A micro servo's output shaft turns a steering horn (20-tooth spline 3.75 mm across, M1.6 screw) with 91 mN m at stall and 9 N of side load. Heights are from the lower face of its ball bearing, 4 mm bore and 2 mm wide, which slides on over the spline; the housing ends at 2.4 mm. A 13-tooth pinion of module 0.2, 4.35 mm away, drives it at -2.55 to -0.45 mm; a loose gear needs a stem of about 1.5 mm from -5.9 to -2.5 mm and takes its inward thrust, a 1.5 mm bush follows down to -7.6 mm, and a sensor from -7.7 to -9.9 mm takes a flat 0.5 mm from the axis. Fixed shoulders at radius 2.5 to 3.5 mm, height -0.4 to 0, leave a 190 degree gap for 80 degrees each way. The shop can't hob below module 0.3; 10,000 a year.

Spline, wheel, lug and stem are one piece, so no joint between them can slip. It is moulded in 16MnCr5, tapped, case-hardened below the thread, and ground on journal and stem in one holding, which keeps the two running surfaces in line.

- The journal is 3.995 mm, a slip fit in the bearing, and the smaller spline passes through first. A 4.7 mm shoulder bears on the inner ring when the horn is pulled.
- The wheel has 30 teeth and a 1.8 mm face: 91 / 3.0 = 30 N.
- A lug 30 degrees wide stands on the wheel, opposite the pinion, on teeth that never mesh. In a 190 degree gap it allows 80 degrees each way.
- The stem is 1.485 mm across. A 2.1 mm foot above it presses on the loose gear.
- The stem's end is flatted for the sensor and has a 0.3 mm chamfer, as it enters blind.
- The M1.6 thread is 4 mm deep.

The model, in CadQuery:

```python
"""Output gear. One piece from the spline to the stem: it runs in the ball bearing above the wheel and in the bush below the loose gear.

Z points toward the spline; the bearing's lower face, from which the brief counts heights, lies at Z = 19.5 (LEDGE)."""

import math
import cadquery as cq

DECK = 13.2
LEAD_IN = 0.1
LONG_LEAD_IN = 0.3
MAIN_X = 4.35
MODULE, PINION, WHEEL, CENTRES, BOTTOM, FACE = 0.2, 13, 30, MAIN_X, 17.2, 1.8
PRESSURE_ANGLE, ADDENDUM, DEDENDUM, THINNING = 20, 1, 1.35, 0.01
SHIFT = 0.25  # of the pinions: no undercut, and tips about 0.4 module wide for hardening
THRUST_HIGH = 0.15
STOCK = 0.02  # left a side on the moulded blank's journal and stem for grinding
LEDGE, END_FLOAT = 19.5, 0.1  # the float is the gap between lug and bearing, and between bush and sensor
BEARING_BORE = 4
JOURNAL_D = BEARING_BORE - 0.005  # g5: the bearing stays in the cover, and slides on and off with it
BUSH_BORE = 1.5
BUSH_PLAY = 0.015
BUSH_LONG = 1.3
SPLINE_TEETH, SPLINE_D, SPLINE_ROOT_D = 20, 3.75, 3.25  # 20-tooth micro servo horn spline
SPLINE_LAND, SPLINE_GAP, SPLINE_CHAMFER = 0.16, 0.14, 0.35
JOURNAL_TOP, SHAFT_TOP = 22.3, 25.4
HORN_THREAD = 1.6
HORN_MOUTH = 1.9
HORN_DRILL, HORN_TAP_DEEP, HORN_DRILL_DEEP = 1.25, 4, 5  # depths
SHOULDER_D, FOOT_D = 4.7, 2.1
STEM_D, STEM_FLAT, STEM_END = BUSH_BORE - BUSH_PLAY, 0.5, 9.8
LUG_R, LUG_ANGLE = 3.3, 30
POT_FACE = DECK - BUSH_LONG - END_FLOAT


def level(z):
    return cq.Workplane("XY", origin=(0, 0, z))


def polar(radius, degrees):
    return radius * math.cos(math.radians(degrees)), radius * math.sin(math.radians(degrees))


def wheel_shift():
    """The profile shift that makes up the stage's centre distance."""
    return CENTRES / MODULE - (PINION + WHEEL) / 2 - SHIFT


def gear_outline(plane, module, teeth, shift):
    """Involute teeth with round roots; the first stands on +X."""
    pressure = math.radians(PRESSURE_ANGLE)
    pitch_r = module * teeth / 2
    base_r, tip_r, root_r = pitch_r * math.cos(pressure), pitch_r + module * (ADDENDUM + shift), pitch_r - module * (DEDENDUM - shift)
    foot_r = root_r + module / 4
    flank_r = max(base_r, foot_r)
    middle_r = (flank_r + tip_r) / 2
    thickness = module * (math.pi / 2 + 2 * shift * math.tan(pressure)) - THINNING

    def half(radius):
        roll = math.acos(min(base_r / radius, 1))
        return math.degrees(thickness / (2 * pitch_r) + math.tan(pressure) - pressure - math.tan(roll) + roll)

    step = 360 / teeth
    outline = plane.moveTo(*polar(foot_r, -half(foot_r)))
    for at in (k * step for k in range(teeth)):
        if flank_r > foot_r:
            outline = outline.lineTo(*polar(flank_r, at - half(flank_r)))
        outline = (
            outline.threePointArc(polar(middle_r, at - half(middle_r)), polar(tip_r, at - half(tip_r)))
            .lineTo(*polar(tip_r, at + half(tip_r)))
            .threePointArc(polar(middle_r, at + half(middle_r)), polar(flank_r, at + half(flank_r)))
        )
        if flank_r > foot_r:
            outline = outline.lineTo(*polar(foot_r, at + half(foot_r)))
        outline = outline.threePointArc(polar(root_r, at + step / 2), polar(foot_r, at + step - half(foot_r)))
    return outline.close()


def spline_outline(plane):
    step = 360 / SPLINE_TEETH
    tip, root = math.degrees(SPLINE_LAND / SPLINE_D), step / 2 - math.degrees(SPLINE_GAP / SPLINE_ROOT_D)
    tooth = [(SPLINE_ROOT_D / 2, -root), (SPLINE_D / 2, -tip), (SPLINE_D / 2, tip), (SPLINE_ROOT_D / 2, root)]
    return plane.polyline([polar(r, k * step + a) for k in range(SPLINE_TEETH) for r, a in tooth]).close()


def sector_outline(plane, radius, half_angle):
    """A sector that opens toward -X."""
    return (
        plane.moveTo(0, 0)
        .lineTo(*polar(radius, 180 - half_angle))
        .threePointArc((-radius, 0), polar(radius, 180 + half_angle))
        .close()
    )


blank = False

stock = STOCK if blank else 0

# Spline, with its chamfered tip
tip_r = SPLINE_D / 2 - SPLINE_CHAMFER
tip_chamfer = (
    cq.Workplane("XZ")
    .polyline([(tip_r, SHAFT_TOP), (tip_r + 1, SHAFT_TOP - 1), (tip_r + 1, SHAFT_TOP)])
    .close()
    .revolve(360, (0, 0, 0), (0, 1, 0))
)
gear = spline_outline(level(JOURNAL_TOP)).extrude(SHAFT_TOP - JOURNAL_TOP).cut(tip_chamfer)

# Journal, bearing shoulder and wheel
journal = (
    level(BOTTOM)
    .circle(JOURNAL_D / 2 + stock)
    .extrude(JOURNAL_TOP - BOTTOM)
    .faces(">Z")
    .chamfer(LEAD_IN)
)
shoulder = level(BOTTOM).circle(SHOULDER_D / 2).extrude(LEDGE - BOTTOM)
wheel = gear_outline(level(BOTTOM), MODULE, WHEEL, wheel_shift()).extrude(FACE)
gear = gear.union(journal).union(shoulder).union(wheel)

# Stop lug, rooted among teeth that never mesh
lug = sector_outline(level(BOTTOM), LUG_R, LUG_ANGLE / 2).extrude(LEDGE - END_FLOAT - BOTTOM)
gear = gear.union(lug)

# Thrust foot, and the stem whose flat turns the potentiometer
foot = level(BOTTOM).circle(FOOT_D / 2).extrude(-THRUST_HIGH)
flat = (
    cq.Workplane("XY")
    .box(STEM_D, 2 * STEM_D, POT_FACE, centered=(False, True, False))
    .translate((STEM_FLAT, 0, 0))
)
stem = (
    level(STEM_END)
    .circle(STEM_D / 2 + stock)
    .extrude(BOTTOM - STEM_END)
    .faces("<Z")
    .chamfer(LONG_LEAD_IN)
    .cut(flat)
)
gear = gear.union(foot).union(stem)

if not blank:
    gear = (
        gear.faces(">Z")
        .workplane(origin=(0, 0, SHAFT_TOP))
        .cskHole(HORN_THREAD, HORN_MOUTH, 90, HORN_TAP_DEEP)
        .faces(">Z")
        .workplane(origin=(0, 0, SHAFT_TOP))
        .hole(HORN_DRILL, HORN_DRILL_DEEP)
    )

result = gear
```
